- Holds the contacts in a motor's terminal box, where the drive's plugs are pushed on by hand.
- Datum: centre of the box, on the carrier's seat; x across, y forward, z up.
- Seat: four bosses with M3 threads at x ±20, y -21 and 16. The box is 48.7 mm wide inside. Its lid's walls start 6.7 mm above the seat, 46 mm apart, and close in to 45.4 mm at z 14.5.
- Power contacts: four 3.6 mm pins at y 6, 7.62 apart. Thermistor contacts: two 1.6 mm pins at y -5, 6 apart. All enter from below; their lances open 2.7 mm above their shoulders. Bare barrels hang 7 mm below.
- Feedback socket: snaps into 22 × 6 mm at x -3, y -15.
- The power plug has three square fingers and a round one for earth, each just under 6 mm, and a latch that hooks 7 mm above the plate.
- It must not go on a pitch aside.
- Up to 700 V, about 100 °C. 6,000 a year.

Live pins at 700 V beside a hand-fitted plug need insulation that is also keyed, walled and flame-retardant. One moulding in PA6-GF30 V0 does all of it.

The plate is 47 × 45 mm and 2.5 mm thick. The contacts fix that thickness: their lances open at 2.7 mm, which leaves 0.2 mm of play.

Each power pin stands in its own cell of a shroud 12 mm high. Three cells are square and the earth's is round, so the plug goes in one way only. A rib beside the shroud stops a plug offered one pitch aside.

Below the plate, partitions 1.6 mm thick hang 8 mm down between the crimp barrels, 1 mm further than the bare metal.

Two small catches on the shroud hold the plug's latch. Core pins reach through the plate to form their undersides, which leaves two windows but saves a slide in the mould.

The part in build123d (millimetres):

```python
"""Terminal carrier. A plate with the keyed shrouds of the power and thermistor sockets and a window for the feedback socket."""

from build123d import *

CLEARANCE = {3: 3.4, 4: 4.5, 5: 5.5}
CARRIER_W = 47
CARRIER_Y = (-25, 20)
CARRIER_T = 2.5
CARRIER_SCREW_X, CARRIER_SCREW_Y = 20, (-21, 16)
POWER_PIN_D, POWER_PITCH, POWER_PIN_Y = 3.6, 7.62, 6
SENSOR_PIN_D, SENSOR_PITCH, SENSOR_PIN_Y = 1.6, 6, -5
PIN_TAIL = 7
PIN_PLAY = 0.2
SOCKET_W = 22
SOCKET_L = 6
SOCKET_X = -3
SOCKET_Y = -15
CARRIER_SCREWS = [(side * CARRIER_SCREW_X, y) for y in CARRIER_SCREW_Y for side in (1, -1)]
POWER_PINS = [((k - 1.5) * POWER_PITCH, POWER_PIN_Y) for k in range(4)]  # U, V, W, earth
SENSOR_PINS = [((k - 0.5) * SENSOR_PITCH, SENSOR_PIN_Y) for k in range(2)]
SHROUD_WALL, POWER_SHROUD_H, SENSOR_SHROUD_H = 1.6, 12, 9
KEY_RIB_L = 6  # ends clear of the lid's wall
CATCH_W, CATCH_OUT, CATCH_H, CATCH_Z = 3.4, 1.2, 3, CARRIER_T + 7
CATCH_Y = POWER_PIN_Y + (POWER_PITCH + SHROUD_WALL) / 2


def catch_windows():
    """The core pins that pass through the plate and form the catches' undersides."""
    with BuildPart() as pins:
        with BuildSketch(), Locations((0, CATCH_Y + CATCH_OUT / 2)), GridLocations(POWER_PITCH, 0, 2, 1):
            Rectangle(CATCH_W + 0.8, CATCH_OUT + 0.8)
        extrude(amount=CATCH_Z, taper=1)
    return pins.part


with BuildPart() as carrier:
    with BuildSketch():
        with Locations((0, sum(CARRIER_Y) / 2)):
            RectangleRounded(CARRIER_W, CARRIER_Y[1] - CARRIER_Y[0], 4)
        with Locations((SOCKET_X, SOCKET_Y)):
            Rectangle(SOCKET_W + 0.2, SOCKET_L + 0.2, mode=Mode.SUBTRACT)
        for spots, d in ((CARRIER_SCREWS, CLEARANCE[3]), (POWER_PINS, POWER_PIN_D + PIN_PLAY), (SENSOR_PINS, SENSOR_PIN_D + PIN_PLAY)):
            with Locations(*spots):
                Circle(d / 2, mode=Mode.SUBTRACT)
    extrude(amount=CARRIER_T)
    for pins, pitch, height in ((POWER_PINS, POWER_PITCH, POWER_SHROUD_H), (SENSOR_PINS, SENSOR_PITCH, SENSOR_SHROUD_H)):
        cell = pitch - SHROUD_WALL
        with BuildSketch(Plane.XY.offset(CARRIER_T)), Locations((0, pins[0][1])):
            RectangleRounded(len(pins) * pitch + SHROUD_WALL, pitch + SHROUD_WALL, 1.5)
        extrude(amount=height, taper=1)
        fillet(carrier.edges(Select.LAST).group_by(Axis.Z)[0], 0.6)
        with BuildSketch(Plane.XY.offset(CARRIER_T)):
            with Locations(*pins[:-1]):
                RectangleRounded(cell, cell, 0.8)
            with Locations(pins[-1]):
                Circle(cell / 2)  # the round cell keys the plug
        extrude(amount=height, taper=-1, mode=Mode.SUBTRACT)
    # a rib stops a plug that is offered one pitch aside
    with BuildSketch(Plane.XY.offset(CARRIER_T)), Locations((-2 * POWER_PITCH - 0.1, POWER_PIN_Y)):
        RectangleRounded(KEY_RIB_L, SHROUD_WALL, 0.5, align=(Align.MAX, Align.CENTER))
    extrude(amount=POWER_SHROUD_H, taper=1)
    # two catches for the power plug's latch
    for x, _ in POWER_PINS[1:3]:
        with BuildSketch(Plane.YZ.offset(x)), Locations((CATCH_Y, CATCH_Z)):
            Polygon((-0.3, 0), (CATCH_OUT, 0), (CATCH_OUT, 0.5), (-0.3, CATCH_H), align=None)
        extrude(amount=CATCH_W / 2, both=True)
    add(catch_windows(), mode=Mode.SUBTRACT)
    # partitions between the bare crimp barrels
    with BuildSketch(), Locations((0, POWER_PIN_Y)), GridLocations(POWER_PITCH, 0, len(POWER_PINS) - 1, 1):
        SlotOverall(12, SHROUD_WALL, rotation=90)
    extrude(amount=-PIN_TAIL - 1, taper=1)
    fillet(carrier.edges(Select.LAST).group_by(Axis.Z)[-1], 0.5)

result = carrier.part
```
